This double gear is the middle link of a mower's wheel gearbox. It takes the drive from a small pinion and passes it, slower, to the output gear. Heights run from the lower of two bosses that locate it; the upper one is at 14.3 mm.

- Driving pinion: module 1, 12 teeth, 20°, profile shift +0.3, axis 30 mm away, from 0.3 to 7 mm. Above it, on the same shaft, is a wheel 40.4 mm across.
- Output gear: module 1, 58 teeth, shift −0.3, axis 36 mm away on the opposite side, from 7 to 15.7 mm.
- A fixed collar 20.6 mm across surrounds the output axis up to 6.5 mm.
- It turns on a fixed 4 mm pin, in a bronze bush 6 mm outside and 12 mm long.
- Peak torque 1.1 N m, at up to 138 rpm, greased.
- 120,000 a year.

The axes fix the teeth: 2 × 30 − 12 = 48 for the wheel and 2 × 36 − 58 = 14 for the pinion, with shifts opposite to those of their mates.

The pinion is the weak point. At 1.1 N m its teeth carry 1.1 / 0.007 = 157 N on 7 mm of shared width, about 75 MPa at the root. That is too much for a plastic, but easy for hardened sintered steel. Pressing forms both gears in one stroke, where cutting would need two set-ups and a gap between the gears for the tool to run out.

The wheel is 5 mm wide and ends 1.7 mm below the gears above it. Its 49.4 mm tip circle clears the collar by 1 mm. The pinion is 8.7 mm long, and the whole part has 0.6 mm of end play.

Its bore is ground to 5.98 mm after hardening, for a press fit on the bush. That leaves 3 mm of steel under the pinion's teeth.

The model, in FreeCAD:

```python
"""Second cluster. Z = 0 lies 5 mm below the lower boss, from which the brief's heights run."""

import math
import FreeCAD as App
import Part
from FreeCAD import Vector

STAGES = [(0.6, 12, 66), (1, 12, 48), (1, 14, 58)]                     # module, pinion, wheel
SHIFT, BACKLASH = 0.3, 0.14
GEAR_PIN = 4

GEAR_LEVELS = (5.3, 10.3, 12, 18.5, 19)
GEAR_BUSH = (GEAR_PIN + 0.05, 6, 12)
BUSH_SEAT = GEAR_BUSH[1] - 0.02               # pressing closes the bush's bore by 0.016, which leaves 0.03 to 0.05 on an h8 pin


def teeth(module, count, pinion):
    """An involute gear of 20 degrees. A pinion has a tooth on +X and a positive shift, a wheel a gap and a negative one."""
    shift, pressure = SHIFT if pinion else -SHIFT, math.radians(20)
    pitch = module * count / 2
    base, root, tip = pitch * math.cos(pressure), pitch - module * (1.25 - shift), pitch + module * (1 + shift)

    def involute(a):
        return math.tan(a) - a

    def half(r):
        return ((math.pi / 2 + 2 * shift * math.tan(pressure) - BACKLASH / 2) / count
                + involute(pressure) - involute(math.acos(min(base / r, 1))))

    def at(r, side, turn):
        a = turn + side * half(r)
        return Vector(r * math.cos(a), r * math.sin(a), 0)

    start = max(base, root)
    flank = (start, 0.6 * start + 0.4 * tip, tip)
    edges = []
    for k in range(count):
        middle = 2 * math.pi * (k + (0 if pinion else 0.5)) / count
        following = middle + 2 * math.pi / count
        if start > root:
            edges.append(Part.makeLine(at(root, -1, middle), at(start, -1, middle)))
        edges.append(Part.Arc(*[at(r, -1, middle) for r in flank]).toShape())
        edges.append(Part.makeLine(at(tip, -1, middle), at(tip, 1, middle)))
        edges.append(Part.Arc(*[at(r, 1, middle) for r in reversed(flank)]).toShape())
        if start > root:
            edges.append(Part.makeLine(at(start, 1, middle), at(root, 1, middle)))
        edges.append(Part.makeLine(at(root, 1, middle), at(root, -1, following)))
    return Part.Face(Part.Wire(edges))


def gear(stage, pinion, z0, z1):
    module, small, large = STAGES[stage]
    profile = teeth(module, small if pinion else large, pinion)
    return profile.translated(Vector(0, 0, z0)).extrude(Vector(0, 0, z1 - z0))


stock = 0.0

low, step, _, _, high = GEAR_LEVELS
cluster = gear(1, False, low, step).fuse(gear(2, True, step, high))
bore = Part.makeCylinder(BUSH_SEAT / 2 - stock, high - low, Vector(0, 0, low))
cluster = cluster.cut(bore).removeSplitter()

result = cluster
Part.show(result)
```
